The pillar carries the deck of a small stage up and down over 13 mm. Measure x from the seat of its two guide rails and z from their middle. The rails are 35 long, 14 apart, and held by M3 screws 17.5 apart in height and 21 across. The deck rests at z 26.5, centred at x 15, with a key 3.93 × 16.93 × 2 and four M3 screws on a 10.6 square; 43 N may stand anywhere on its 60 × 60 mm, and it should tilt little. At z -15 an arm is held by two M3 screws 21 apart; a drive on it pushes it up with 52 N, 47 mm to the side. Two light return springs hook on 2 mm pins 9 apart at z 15.5, and a 4 mm pin at z 0.5 limits the travel. At mid-travel the surrounding block leaves a recess 32.4 wide up to x 9 and z 18.5, and a slot 22.4 wide up to x 24.2; under the slot, the rails of another slide reach up to z 8. Yearly need: 300.

Stiffness decides the material. Where the head joins the flange, the section is only 4.5 mm thick and 20 wide. With 43 N at the deck's far edge, 38.5 mm away, the moment is 1.66 N m, or 25 MPa. That is harmless, but steel tilts a third as much as aluminium. I choose C45, milled and blackened.

A flange 7.5 mm thick and 30 wide carries the rails, with a 14 mm rib between them as their shoulder. Near its top it narrows to 20 mm to pass the slot, then steps forward into a head under the deck. Rib, rail seats and deck face are cut in one set-up, which keeps the deck square to the travel.

The lower part is cut back by 3 mm for the arm. The step above it takes the drive's upward push; the two screws keep the arm from turning about the step's end. The keyway is 4 × 17 mm and 2.3 deep, so the key never bottoms.

The model, in FreeCAD:

```python
"""Z pillar. In this program the rails' seat lies at x -1, and their middle at z -0.5."""

import math
import FreeCAD as App
import Part
from FreeCAD import Vector

PX = Vector(1, 0, 0)
NZ = Vector(0, 0, -1)
SIDES = (-1, 1)
DRILL_POINT = 140
LEAD_IN = 0.3
PRESS = 0.03  # off the reamer for a bought pin


def holes(at, way, d, depth, pitch=0, reamed=False, through=False, countersink=0):
    """Cutters for like holes: their mouths, the way in, diameter and depth; tapped if they have a pitch.

    Blind holes include the drill's run beyond a thread or reamed seat.
    """
    drill_d = round(d - 0.2, 1) if reamed else round(d - pitch, 2)
    drill_depth = depth + (0.6 if reamed else 1.6 * pitch)
    point = drill_d / 2 / math.tan(math.radians(DRILL_POINT / 2))
    cutters = []
    for p in at:
        cutter = Part.makeCylinder(d / 2, depth, p, way)
        if not through:
            run = Part.makeCylinder(drill_d / 2, drill_depth, p, way)
            tip = Part.makeCone(drill_d / 2, 0, point, p + way * drill_depth, way)
            cutter = cutter.multiFuse([run, tip])
        if countersink:  # diameter at the mouth
            cutter = cutter.fuse(Part.makeCone(countersink / 2, d / 2, (countersink - d) / 2, p, way))
        cutters.append(cutter)
    return cutters


WIDTH = 60
SIDE = WIDTH / 2
GAP = 1
BASE_H, SADDLE_T, CARRIAGE_H = 25.5, 5, 19
SADDLE_Z = BASE_H + GAP
CARRIAGE_Z = SADDLE_Z + SADDLE_T + GAP
DECK_TOP = 62.5
DECK_T = 4
RAIL_L = 35
RAIL_H = 8
PAIR_W = 18
RAIL_PITCH, RAIL_HOLE_IN = 17.5, 3.5
GUIDE_SPAN = 32  # between the two rows of rollers
RIB = (GUIDE_SPAN - PAIR_W) / 2  # half the width between the inner rails
INNER_ROW = RIB + RAIL_HOLE_IN
RAIL_HOLES = (-RAIL_PITCH / 2, RAIL_PITCH / 2)
SEAT = 15
END_SCREW_H = 2
Z_STOP_PIN_D = 4
Z_STOP_PIN_IN = 8
SPRING_PIN_D = 2
HOUSING_T = 16
Z_GUIDE_X = -5
Z_GUIDE = CARRIAGE_H - END_SCREW_H - RAIL_L / 2
Z_SPRING_Y = 4.5
Z_PIN_HIGH = 15
Z_STOP = 0
DECK_X = SIDE - HOUSING_T
PILLAR_HALF, PILLAR_HEAD_START, PILLAR_HEAD_END, PILLAR_HEAD_BOTTOM = 10, 4.5, 22, 15
PILLAR_TOP = DECK_TOP - DECK_T - CARRIAGE_Z
PILLAR_BOTTOM = -21
FLANGE_FACE, FLANGE_BACK, FLANGE_TOP = Z_GUIDE_X + RAIL_H / 2, 6.5, 11
LAP_FACE, LAP_TOP = 3.5, -7
ARM_SCREWS = [(s * INNER_ROW, -15.5) for s in SIDES]
DECK_SCREWS = [(i * 5.3, j * 5.3) for i in SIDES for j in SIDES]
DECK_KEY_W = 4
DECK_KEY_L = 17
KEYWAY_DEPTH = 2.3
PILLAR_RAIL_HOLES = holes([Vector(FLANGE_FACE, s * INNER_ROW, Z_GUIDE + z) for s in SIDES for z in RAIL_HOLES], PX, 3, FLANGE_BACK - FLANGE_FACE, 0.5, through=True)
PILLAR_ARM_HOLES = holes([Vector(FLANGE_FACE, y, z) for y, z in ARM_SCREWS], PX, 3, LAP_FACE - FLANGE_FACE, 0.5, through=True)
PILLAR_PIN_HOLES = holes([Vector(Z_GUIDE_X, s * Z_SPRING_Y, Z_PIN_HIGH) for s in SIDES], PX, SPRING_PIN_D, 3.5, reamed=True, countersink=2.6)
PILLAR_STOP_HOLE = holes([Vector(Z_GUIDE_X, 0, Z_STOP)], PX, Z_STOP_PIN_D - PRESS, Z_STOP_PIN_IN, reamed=True, countersink=4.6)
PILLAR_DECK_HOLES = holes([Vector(DECK_X + x, y, PILLAR_TOP) for x, y in DECK_SCREWS], NZ, 3, 7.5, 0.5)


def slab(x0, x1, y0, y1, z0, z1):
    """A box between these limits."""
    return Part.makeBox(x1 - x0, y1 - y0, z1 - z0, Vector(x0, y0, z0))


def slot(x, z, length, width, depth):
    """A round-ended slot along Y, centred on y 0, from z down."""
    r = width / 2
    end = length / 2 - r
    a, b = Vector(x + r, -end, z), Vector(x + r, end, z)
    c, d = Vector(x - r, end, z), Vector(x - r, -end, z)
    outline = Part.Wire([
        Part.LineSegment(a, b).toShape(),
        Part.Arc(b, Vector(x, length / 2, z), c).toShape(),
        Part.LineSegment(c, d).toShape(),
        Part.Arc(d, Vector(x, -length / 2, z), a).toShape(),
    ])
    return Part.Face(outline).extrude(Vector(0, 0, -depth))


pillar = slab(PILLAR_HEAD_START, PILLAR_HEAD_END, -PILLAR_HALF, PILLAR_HALF, PILLAR_HEAD_BOTTOM, PILLAR_TOP)

# The deck's keyway, neck, rail flange, rib and the arm's lap
pillar = pillar.cut(slot(DECK_X, PILLAR_TOP, DECK_KEY_L, DECK_KEY_W, KEYWAY_DEPTH))
keyway_rim = [
    e for e in pillar.Edges
    if abs(e.CenterOfMass.z - PILLAR_TOP) < 0.01
    and abs(e.CenterOfMass.x - DECK_X) < DECK_KEY_W
    and abs(e.CenterOfMass.y) < DECK_KEY_L / 2
]
pillar = pillar.makeChamfer(LEAD_IN, keyway_rim)
pillar = pillar.fuse(slab(FLANGE_FACE, FLANGE_BACK, -PILLAR_HALF, PILLAR_HALF, FLANGE_TOP, CARRIAGE_H)).removeSplitter()
pillar = pillar.fuse(slab(FLANGE_FACE, FLANGE_BACK, -SEAT, SEAT, PILLAR_BOTTOM, FLANGE_TOP)).removeSplitter()
neck_corners = [
    e for e in pillar.Edges
    if math.hypot(abs(e.CenterOfMass.y) - PILLAR_HALF, e.CenterOfMass.z - FLANGE_TOP) < 0.01
]
pillar = pillar.makeFillet(1.6, neck_corners)
pillar = pillar.fuse(slab(Z_GUIDE_X, FLANGE_FACE, -RIB, RIB, PILLAR_BOTTOM, CARRIAGE_H)).removeSplitter()
pillar = pillar.cut(slab(LAP_FACE, FLANGE_BACK, -SEAT, SEAT, PILLAR_BOTTOM, LAP_TOP))
for cutter in PILLAR_RAIL_HOLES + PILLAR_ARM_HOLES + PILLAR_PIN_HOLES + PILLAR_STOP_HOLE + PILLAR_DECK_HOLES:
    pillar = pillar.cut(cutter)

result = pillar.removeSplitter()
Part.show(result)
```
